At the foot of each drone leg, a strut meets a skid at right angles. This part joins them. Datum: the crossing of their axes, x up the strut.

- Strut: carbon tube, 22 mm outside, 1 mm wall, ending at x = 10.
- Skid: carbon tube, 16 mm outside, running through unbroken. It has to stay level, so the strut may not turn.
- The skid's axis is 12 mm above the ground, and the strut leans 24°. The part must stay clear of the ground when the aircraft stands.
- A folded arm in a 28 mm rubber sleeve rests on the outer side. Its axis is square to the skid, passes 25.6 mm from the skid's axis and lies 13.4° off the strut's.
- Hard landing: 145 N up at each end of the skid, about 200 mm from the strut; sometimes one end first.
- Mud and water; 300 a year.

One end landing first is the hard case: 145 N x 0.2 m rocks the skid with 29 N m. The strut therefore gets 23 mm of grip in a 22.1 mm bore, and the skid passes through 37 mm of body.

A slit barrel with about 2 mm of wall closes on the strut with one M3 screw. Friction alone shouldn't keep the skid level. As the strut leans 24°, 29 N m x sin 24° = 12 N m of that rocking twists it in its bore, which is 1.1 kN at its 11 mm radius: too much for a 3.2 mm aluminium blind rivet. So the rivet through the side only sets the strut's angle, and adhesive round the strut takes the twist, at 0.7 MPa over the 23 mm of grip. The strut must be bonded, not just clamped and riveted. The same adhesive holds the skid, whose 16.1 mm bore has no clamp. The pinch lug points along the skid, where the body is long anyway, so it adds no width.

Underneath, the body is rounded to a 10 mm radius, which leaves about 2 mm to the ground. The flank beside the strut stands 13.5 mm out, and its rounded corner meets the folded arm. At 300 a year I mill it from 6061 bar; a casting tool wouldn't pay, and both bores need machining anyway. It is then anodised, and the rivet is set in sealant, because bare aluminium corrodes against wet carbon.

The part in FreeCAD (millimetres):

```python
"""Skid tee. The strut comes in along x, and the skid runs along z."""

import math
import FreeCAD as App
import Part
from FreeCAD import Vector

CLEAR = {3: 3.4, 4: 4.5, 5: 5.5}  # ISO 273, medium
LEAD_IN = 0.4
BLIND_HOLE = 3.3
BLIND_SEAT = 7
BLIND_STACK = 2.5
STRUT_D = 22
STRUT_WALL = 1
SKID_D = 16
TEE_ROOT, TEE_H, TEE_FLOOR = 12, 33, 10  # up the strut from the skid's axis
TEE_RIVET = 13  # from the strut's end
CLAMP_WALL, CLAMP_PLAY, CLAMP_LAND = 2, 0.1, 0.5
KEEL_W, KEEL_H, PINCH_OUT = 12, 5.5, 2  # the lugs' width and height, and the screws' axis, outside the barrel
LUG_END, LUG_PITCH, NOTCH_W, KEEL_BLEND, SPOT_FACE = 6, 14, 7, 6.5, 6
SLIT_W, SAW_D, SAW_IN = 1.5, 40, 1.5


def both_sides(half):
    """An outline from its half on the +y side."""
    return [(x, -y, r) for x, y, r in half] + half[::-1]


def profile(corners):
    """A face through corners (x, y, radius)."""
    points = [Vector(x, y, 0) for x, y, r in corners]
    bends = []
    for i, (x, y, radius) in enumerate(corners):
        p = points[i]
        if not radius:
            bends.append((p,))
            continue
        before = (points[i - 1] - p).normalize()
        after = (points[(i + 1) % len(points)] - p).normalize()
        half = before.getAngle(after) / 2
        start = p + before * (radius / math.tan(half))
        middle = p + (before + after).normalize() * (radius / math.sin(half) - radius)
        end = p + after * (radius / math.tan(half))
        bends.append((start, middle, end))
    edges = []
    for i, bend in enumerate(bends):
        edges.append(Part.LineSegment(bends[i - 1][-1], bend[0]).toShape())
        if len(bend) == 3:
            edges.append(Part.Arc(*bend).toShape())
    return Part.Face(Part.Wire(edges))


def slot(a, b, d, width):
    """A round-ended slot between centres a and b on the middle plane, cut width wide along y."""
    along = (b - a).normalize() * (d / 2)
    across = along.cross(Vector(0, 1, 0))
    edges = [
        Part.Arc(a + across, a - along, a - across),
        Part.LineSegment(a - across, b - across),
        Part.Arc(b - across, b + along, b + across),
        Part.LineSegment(b + across, a + across),
    ]
    face = Part.Face(Part.Wire([edge.toShape() for edge in edges]))
    return face.translated(Vector(0, -width / 2, 0)).extrude(Vector(0, width, 0))


def seat(d, depth):
    """A flat-bottomed bore down from z = 0, with a lead-in."""
    bore = Part.makeCylinder(d / 2, depth, Vector(0, 0, -depth))
    return bore.fuse(Part.makeCone(d / 2, d / 2 + LEAD_IN, LEAD_IN, Vector(0, 0, -LEAD_IN)))


def on_side(x, y, z):
    """A place on a face that looks along y, away from the middle plane."""
    return App.Placement(Vector(x, y, z), App.Rotation(Vector(1, 0, 0), -math.copysign(90, y)))


def on_end(x, y=0, z=0):
    """A place on a face that looks along +x."""
    return App.Placement(Vector(x, y, z), App.Rotation(Vector(0, 1, 0), 90))


class Clamp:
    """A slit barrel along +x from root to end, with pinch lugs toward -z; a rivet in its side clocks the tube."""

    def __init__(self, tube, wall, root, end, floor, lugs, rivet=None):
        self.root, self.end, self.floor = root, end, floor
        self.bore = tube + CLAMP_PLAY
        self.radius = tube / 2 + CLAMP_WALL
        self.square = self.radius + CLAMP_LAND
        self.keel = -self.radius - KEEL_H
        self.screws = [(end - LUG_END - k * LUG_PITCH, -self.radius - PINCH_OUT) for k in range(lugs)]
        self.notches = [(x - LUG_PITCH / 2, -self.square - NOTCH_W / 2) for x, z in self.screws[:max(lugs - 1, 1)]]
        self.saw = (self.screws[-1][0], SAW_IN - tube / 2 - SAW_D / 2)
        self.rivet = on_side(floor + rivet, tube / 2 - wall + BLIND_STACK, 0) if rivet else None

    def section(self):
        reach = self.radius + KEEL_BLEND
        y = KEEL_W / 2 + KEEL_BLEND
        z = -math.sqrt(reach**2 - y**2)
        centre = Vector(self.root, y, z)
        foot = Vector(self.root, KEEL_W / 2, self.keel)
        low = Vector(self.root, KEEL_W / 2, z)
        high = Vector(self.root, y * self.radius / reach, z * self.radius / reach)
        middle = centre + ((low + high) * 0.5 - centre).normalize() * KEEL_BLEND
        foot2, low2, middle2, high2 = [Vector(p.x, -p.y, p.z) for p in (foot, low, middle, high)]
        keyhole = [
            Part.Arc(high, Vector(self.root, 0, self.radius), high2),
            Part.Arc(high2, middle2, low2),
            Part.LineSegment(low2, foot2),
            Part.LineSegment(foot2, foot),
            Part.LineSegment(foot, low),
            Part.Arc(low, middle, high),
        ]
        return Part.Face(Part.Wire([edge.toShape() for edge in keyhole]))

    def cut(self, blank):
        length, r = self.end - self.root, 2 * self.radius
        around = Part.makeBox(length, 2 * r, 2 * r, Vector(self.root, -r, -r))
        tools = [around.cut(self.section().extrude(Vector(length, 0, 0)))]
        tools.append(seat(self.bore, self.end - self.floor).transformed(on_end(self.end).toMatrix()))
        for x, z in self.notches:
            tools.append(slot(Vector(x, 0, z), Vector(x, 0, z - NOTCH_W), NOTCH_W, 2 * KEEL_W))
        for x, z in self.screws:
            tools.append(Part.makeCylinder(CLEAR[3] / 2, KEEL_W / 2, Vector(x, 0, z), Vector(0, 1, 0)))
            tools.append(Part.makeCylinder(3 / 2, KEEL_W, Vector(x, 0, z), Vector(0, -1, 0)))
            tools.append(Part.makeCylinder(SPOT_FACE / 2, KEEL_W, Vector(x, KEEL_W / 2, z), Vector(0, 1, 0)))
        x, z = self.saw
        tools.append(slot(Vector(x, 0, z), Vector(x + SAW_D, 0, z), SAW_D, SLIT_W))
        if self.rivet:
            place = self.rivet.toMatrix()
            tools.append(Part.makeCylinder(BLIND_SEAT / 2, CLAMP_WALL).transformed(place))
            hole = Part.makeCylinder(BLIND_HOLE / 2, 2 * CLAMP_WALL, Vector(0, 0, -2 * CLAMP_WALL))
            tools.append(hole.transformed(place))
        part = blank
        for tool in tools:
            part = part.cut(tool)
        return part.removeSplitter()


TEE_CLAMP = Clamp(STRUT_D, STRUT_WALL, TEE_ROOT, TEE_H, TEE_FLOOR, 1, TEE_RIVET)
TEE_R, TEE_HALF = SKID_D / 2 + CLAMP_WALL, -TEE_CLAMP.keel
TEE_SIDE = both_sides([(-TEE_R, 7.6, TEE_R), (SKID_D / 2, TEE_CLAMP.square, 6), (TEE_H, TEE_CLAMP.square, 0)])

tee = profile(TEE_SIDE).translated(Vector(0, 0, -TEE_HALF)).extrude(Vector(0, 0, 2 * TEE_HALF))
skid_bore = SKID_D + CLAMP_PLAY
tee = tee.cut(seat(skid_bore, 2 * TEE_HALF).translated(Vector(0, 0, TEE_HALF)))
tee = tee.cut(Part.makeCone(skid_bore / 2 + LEAD_IN, skid_bore / 2, LEAD_IN, Vector(0, 0, -TEE_HALF)))

result = TEE_CLAMP.cut(tee)
Part.show(result)
```
